Splice trays stack on an M6 or 1/4 in stud, and a nut clamps the stack with up to 1 kN. This part surrounds the stud inside each tray, keeps fibre off the thread and carries the clamp load from cover to floor.

Take the top of the floor as datum, on the stud's axis. The floor is 0.8 mm aluminium with an 8.4 mm hole, countersunk at 90° from below to 9 mm. The cover's underside lies at 8.4 mm, and its stud hole is 7.5 mm. The next tray's cover, with the same hole, lies directly under the floor, so nothing may stand out below. A splice holder comes within 6 mm of the axis.

The part must stay in the floor for good. It will get 0.06 mm of paint along with the tray. Damp air. 20,000 a year.

A plain column does this job. It is 10.5 mm across, which leaves 0.7 mm to the splice holder, and 8.4 mm high, so that the cover rests on it. The 6.7 mm bore shrinks to 6.6 mm under paint and still passes a 6.35 mm stud.

An 8.3 mm spigot drops into the floor's hole and is flared into the countersink, flush below. The flare swells it from 8.3 to 9 mm, about 8%, so the metal must be ductile: aluminium 5052, the same family as the floor.

The load is highest where the foot sits on the cover below, on a ring from 7.5 to 9.0 mm. That is 19.4 mm², or 51 MPa at 1 kN, against a yield of about 190 MPa.

It is cold headed from wire and pierced. Turning would cut the whole bore to chips, 20,000 times a year. The top edge is rounded by 0.6 mm, so that fibre does not catch on it.

The model, in CadQuery:

```python
"""Boss. The shoulder is at z = 0. Before flaring, the spigot is a plain tube of the same volume."""

import cadquery as cq

T = 0.8
HEIGHT = 9.2
BOSS_D, BOSS_H = 10.5, HEIGHT - T  # up to the cover's underside: in a stack it carries the nut's load
BOSS_EDGE, SHOULDER_EDGE = 0.6, 0.2
BOSS_BORE = 6.7  # coated 6.6, the ISO 273 clearance for an M6 stud; a 1/4 in stud passes too
SPIGOT_D, SPIGOT_HOLE, FLARE = 8.3, 8.4, 0.3  # swells into the bare hole as it is flared into the countersink
flared = True

bore, spigot, hole = BOSS_BORE / 2, SPIGOT_D / 2, SPIGOT_HOLE / 2
plain = (T * (hole**2 - bore**2) + FLARE**2 * (hole - bore)) / (spigot**2 - bore**2)
foot = [(spigot, 0), (spigot, -plain), (bore, -plain)]
if flared:
    foot = [(hole, 0), (hole, FLARE - T), (hole + FLARE, -T), (bore + FLARE, -T), (bore, FLARE - T)]

boss = (
    cq.Workplane("XY")
    .circle(BOSS_D / 2)
    .extrude(BOSS_H)
    .faces(">Z").edges().fillet(BOSS_EDGE)
    .faces("<Z").edges().fillet(SHOULDER_EDGE)
    .faces(">Z").workplane().hole(BOSS_BORE)
)
tube = cq.Workplane("XZ").polyline([(bore, 0), *foot]).close().revolve(360, (0, 0, 0), (0, 1, 0))

result = boss.union(tube)
```
